- The part brings a joint drive's torque out of the housing, from a torque-sensing disc to an output lever.
- Datum: z = 0 on the face where the lever sits, positive into the drive.
- Lever: 16 mm centre bore; four M5 screws on a 29 mm circle at 45 degrees; a 4 mm dowel 14.5 mm off the axis, at 90 degrees.
- Sensing disc: its rim, 39 to 50 mm in diameter, has its face at z = 13.5. On a 44 mm circle it has eight M3 threads, from 22.5 degrees, and four 3 mm dowel holes, from 45 degrees. Inside 38 mm in diameter, keep clear beyond z = 9.5: gauges work there.
- Bearing inner ring: 50 mm bore, from z = 9.5 to 17.5. The disc has a shoulder at the far end.
- Shaft seal: 55 mm lip, z from 4.2 to 8.2. Grease lies behind it.
- Torque: 57 Nm, reversing.
- 200 a year.

Torque must pass without slip, and the sensing disc must not be bent by its screws. So a raised ring meets the disc's rim face to face at z = 13.5, directly under eight M3 screws. Four 3 mm dowels carry the torque alone: 57 Nm / (4 × 22 mm) is 650 N each, or 92 MPa of shear.

The ring's outside, 50 mm, takes the bearing. A shoulder at z = 9.5 faces the disc's own, and the bearing's inner ring lies between them in retaining compound. The body is 55 mm across, and the seal runs directly on it. That wear, and the loaded M5 threads, decide for tempered 42CrMo4.

Outside, a boss 3 mm high centres the lever. The M3 heads sink 3.5 mm, so the lever lies flat. The M5 threads go through 9.5 mm of steel and are closed with sealant against grease. The piece is turned from bar, drilled, tapped, reamed and blackened.

The model, in CadQuery:

```python
"""Output flange. Meets the torque disc's rim face to face under the screws, which so can't cone the disc; the bearing's inner ring lies between their shoulders, in retaining compound.
Its through threads are shut with thread sealant.
The lever's face, the brief's z = 0, is at z = -44.5 here; z is positive into the drive in both."""

import cadquery as cq

CLEAR = {2: 2.4, 3: 3.4, 4: 4.5, 5: 5.5, 6: 6.6, 8: 8.5}
COUNTERBORE = {3: 6.0, 5: 9.0, 6: 11.0}
running = 0.05  # comes off every pilot
tight = 0.02  # the reamer is so much under size for a pressed pin, and over for its mate
bearing_bore = 50
bearing_far = -35
seal_bore = 55
flange_face, flange_circle, flange_sink, lever_circle, lever_pilot = -44.5, 44, 3.5, 29, 16
flange_dowel = 3
disc_split = -31
rim_radius = 19.5

lever_dowel = (0, lever_circle / 2)

plate = (
    cq.Workplane("XY", origin=(0, 0, flange_face))
    .circle(seal_bore / 2)
    .extrude(bearing_far - flange_face)
    .faces("<Z").edges().chamfer(0.8)
)
rim = (
    cq.Workplane("XY", origin=(0, 0, bearing_far))
    .circle(bearing_bore / 2)
    .circle(rim_radius - 0.5)
    .extrude(disc_split - bearing_far)
    .faces(">Z").edges(cq.selectors.RadiusNthSelector(-1)).chamfer(0.4)
)
pilot = (
    cq.Workplane("XY", origin=(0, 0, flange_face))
    .circle((lever_pilot - running) / 2)
    .extrude(-3)
    .faces("<Z").edges().chamfer(0.5)
)

# the lever's side, seen from the lever, with y still up
under = cq.Plane(origin=(0, 0, flange_face), xDir=(-1, 0, 0), normal=(0, 0, -1))

flange = (
    plate.union(rim).union(pilot)
    .copyWorkplane(cq.Workplane(under))
    .polarArray(flange_circle / 2, 22.5, 360, 8)
    .cboreHole(CLEAR[3], COUNTERBORE[3], flange_sink)
    .copyWorkplane(cq.Workplane(under))
    .polarArray(flange_circle / 2, 45, 360, 4)
    .hole(flange_dowel - tight)
    .copyWorkplane(cq.Workplane(under))
    .polarArray(lever_circle / 2, 45, 360, 4)
    .hole(5)
    .copyWorkplane(cq.Workplane(under))
    .pushPoints([lever_dowel])
    .hole(4 - tight)
)

result = flange
```
